- Closes a wheel's gearbox and holds the axle's outer bush.
- 40,000 a year: one for each of a robot's two wheels.
- Datum: axle centre on the gearbox's rim; z outward, y up.
- Gearbox opening: radius 17.9 about the axle and 8.9 about y = -24, joined by tangents; wall 1.6.
- Screws: 2.2, at radius 21, at 90°, 210° and 330°.
- Bush: 7 across, flange 9 × 0.8 on the gear's side, flange underside at z = -0.25, body 4 long. Load 18 N across the axle, and outward thrust on the flange.
- Pinion: at y = -24, its outer end at z = -2.1, on a 3 mm shaft that ends at z = -0.3. It must not creep off.
- Outside: the wheel's web turns at z = 4.6. Ballast lies below y = -23.5, out to z = 1.3, and leaves radius 11 free round the pinion's centre; the upper corners of this notch are rounded to 1.5.
- Hair must stay out of the gears: a felt washer, 11.5 across and 1 thick, is glued to the cover round the axle and rubs on the web.

The bush's place sets the gear mesh, so the cover locates itself in the gearbox and does not rely on its screws. A lip 1.2 mm deep fits the opening with 0.06 mm of clearance all round.

The plate is 1.8 mm thick, in ABS, injection moulded with a straight pull. Round the bush, a boss with a 2.5 mm wall rises to z = 3.75, 0.85 mm short of the turning web. It supports the bush along its whole 4 mm. The bore is 6.94 mm for a light press, and the bush goes in from the gear's side, so outward thrust seats its flange.

A ring round the motor's shaft reaches inward to 0.4 mm from the pinion. If the pinion creeps, it meets the ring while it is still in mesh. Three ears carry the screws outside the gearbox wall. The plate's edge stands back 0.5 mm from the outside of the gearbox's wall and covers the inner 1.1 mm of it. The narrow end so has a 10 mm radius, 1 mm inside the ballast's notch. The straight flanks above it spread wider, and pass the notch's rounded upper corners by 0.4 mm; over the full 1.6 mm wall they would run 0.07 mm into them.

The gearbox's wall has the same flanks, and the cover can't cure that: at the ballast's inner face the wall runs 0.05 mm into these corners. The ballast's designer is asked to cut the notch to radius 11.5, which leaves the wall 0.4 mm.

CAD program (build123d, mm):

```python
"""Gear cover."""

import math
from build123d import *

RIM_X = 53
MODULE = 0.5
PINION_TEETH = 30
WHEEL_TEETH = 66
WHEEL_CENTRES = MODULE * (PINION_TEETH + WHEEL_TEETH) / 2
PLATE_X = RIM_X
GEARBOX_H, GEARBOX_WALL, LID_T = 10.3, 1.6, 1.8
LID_INSET = 0.5  # the plate's edge stands back from the outside of the gearbox's wall, clear of the ballast
LID_SCREW_R, LID_SCREW_ANGLES = 21, (90, 210, 330)
BUSH_D = 7
BUSH_L = 4
BUSH_FLANGE_T = 0.8
AXLE_X = 52
AXLE_JOURNAL = 10
AXLE_FLOAT = 0.25
PINION_START = 3.8
PINION_W = 4.4
PINION_FLOAT = 0.4
SCREW_CLEAR = 2.5
BOSS_D = 5


def polar(r, angle):
    return r * math.cos(math.radians(angle)), r * math.sin(math.radians(angle))


def turned(profile, axis=Axis.Z):
    """A solid of revolution from (radius, height) corners."""
    with BuildPart() as part:
        with BuildSketch(Plane.XZ if axis == Axis.Z else Plane.XY):
            with BuildLine():
                Polyline(*(p if axis == Axis.Z else p[::-1] for p in profile), close=True)
            make_face()
        revolve(axis=axis)
    return part.part


def gearbox_outline(more):
    """The room round a wheel gear and its pinion."""
    big, small = MODULE * WHEEL_TEETH / 2 + 1.4 + more, MODULE * PINION_TEETH / 2 + 1.4 + more
    lean = math.degrees(math.asin((big - small) / WHEEL_CENTRES))
    (ax, ay), (bx, by) = polar(big, -lean), polar(small, -lean)
    with BuildSketch() as outline:
        with BuildLine():
            ThreePointArc((ax, ay), (0, big), (-ax, ay))
            Line((-ax, ay), (-bx, by - WHEEL_CENTRES))
            ThreePointArc((-bx, by - WHEEL_CENTRES), (0, -WHEEL_CENTRES - small), (bx, by - WHEEL_CENTRES))
            Line((bx, by - WHEEL_CENTRES), (ax, ay))
        make_face()
    return outline.sketch


LID_SCREWS = [polar(LID_SCREW_R, a) for a in LID_SCREW_ANGLES]
OUTER_BUSH_X = AXLE_X + AXLE_JOURNAL + AXLE_FLOAT + BUSH_FLANGE_T
LID_X = PLATE_X + GEARBOX_H

seat = OUTER_BUSH_X - LID_X
with BuildPart() as lid:
    with BuildSketch():
        add(gearbox_outline(GEARBOX_WALL - LID_INSET))
        for x, y in LID_SCREWS:
            SlotCenterPoint((0.9 * x, 0.9 * y), (x, y), BOSS_D + 1)
        with Locations(*LID_SCREWS):
            Circle(SCREW_CLEAR / 2, mode=Mode.SUBTRACT)
    extrude(amount=LID_T)
    with BuildSketch():  # the lip locates it in the gearbox
        add(gearbox_outline(-0.06))
        add(gearbox_outline(-1.1), mode=Mode.SUBTRACT)
    extrude(amount=-1.2)
    with BuildSketch():  # this ring keeps the pinion on its shaft
        with Locations((0, -WHEEL_CENTRES)):
            Circle(3.1)
            Circle(1.9, mode=Mode.SUBTRACT)
    extrude(amount=PINION_START + PINION_W + PINION_FLOAT - GEARBOX_H)
    add(turned([(0, seat), (BUSH_D / 2 + 1.8, seat), (BUSH_D / 2 + 2.5, 0), (BUSH_D / 2 + 2.5, LID_T), (BUSH_D / 2 + 2.4, seat + BUSH_L), (0, seat + BUSH_L)]))
    add(turned([(0, seat), (BUSH_D / 2 + 0.3, seat), (BUSH_D / 2 - 0.03, seat + 0.33), (BUSH_D / 2 - 0.03, 9), (0, 9)]), mode=Mode.SUBTRACT)

result = lid.part
```
